On top of a gantry's bridge, a cable chain rolls beside a gear rack. We need the piece that guides the chain and keeps powder off the rack from that side. Four in a row, 1,044 mm apart; 48 a year.

Across the beam from the chain's centre line, and up from the beam's top, in mm:
- Chain: 100 wide, 44 high.
- M5 threads at ±18 across and ±397 along from the middle.
- Rack: from 60 to its tooth tips at 100, top at 49.
- The drive's pinion runs in the teeth, up to 50 high. Its hub, higher up, comes no nearer than 106.
- A folding cover travels above. Its lower edge is at 85 across, 58 up.

One end clip of the chain shares a pair of the threads.

The rack side decides the shape. A lip must lie over the teeth, yet under the travelling cover and short of the pinion's hub. So the wall on that side rises to 56 mm and folds outward to 101 mm. The lip's underside, at 54 mm, clears the pinion's teeth by about 4 mm, and the cover passes more than 2 mm above. The two overlap by 16 mm, which keeps falling powder out without a rubbing seal.

The trough is 114 mm wide. That gives the chain 5 mm on each side and keeps the wall 3 mm from the rack's back. The other wall is only 36 mm high, so the chain stays in reach.

It is one piece of 1.9 mm DC01, laser-cut, folded three times and painted. At 1,040 mm long, it leaves 4 mm between neighbours. The four holes match the threads, so the chain's clip can share a pair.

The model, in CadQuery:

```python
"""Chain trough. Guides the bridge's chain; its lip lies over the rack, and under the edge of the bellows."""

import cadquery as cq

SHEET, BEND_R = 1.9, 2
CLIP_BOLT = (-20, 18)
TROUGH_L = 1040
TROUGH_W = 114
TROUGH_WALL = 36
TROUGH_H = 56
TROUGH_LIP = 44
TROUGH_BOLT = 397
CLEARANCE = {3: 3.4, 4: 4.5, 5: 5.5, 6: 6.6, 8: 9, 10: 11, 12: 13.5, 16: 17.5, 20: 22}

HALF_W = TROUGH_W / 2
TROUGH_SECTION = [
    (-HALF_W, TROUGH_WALL),
    (-HALF_W, 0),
    (HALF_W, 0),
    (HALF_W, TROUGH_H - SHEET),
    (HALF_W + TROUGH_LIP, TROUGH_H - SHEET),
    (HALF_W + TROUGH_LIP, TROUGH_H),
    (HALF_W - SHEET, TROUGH_H),
    (HALF_W - SHEET, SHEET),
    (-HALF_W + SHEET, SHEET),
    (-HALF_W + SHEET, TROUGH_WALL),
]
INSIDE_BENDS = [TROUGH_SECTION[i] for i in (3, 7, 8)]
OUTSIDE_BENDS = [TROUGH_SECTION[i] for i in (1, 2, 6)]

trough = cq.Workplane("YZ").polyline(TROUGH_SECTION).close().extrude(TROUGH_L / 2, both=True)

for bends, radius in ((INSIDE_BENDS, BEND_R), (OUTSIDE_BENDS, BEND_R + SHEET)):
    for y, z in bends:
        trough = trough.edges(cq.selectors.NearestToPointSelector((0, y, z))).fillet(radius)

# M5 clearance holes in the floor
result = (
    trough.copyWorkplane(cq.Workplane("XY", origin=(0, 0, SHEET)))
    .rarray(2 * TROUGH_BOLT, 2 * CLIP_BOLT[1], 2, 2)
    .hole(CLEARANCE[5])
)
```
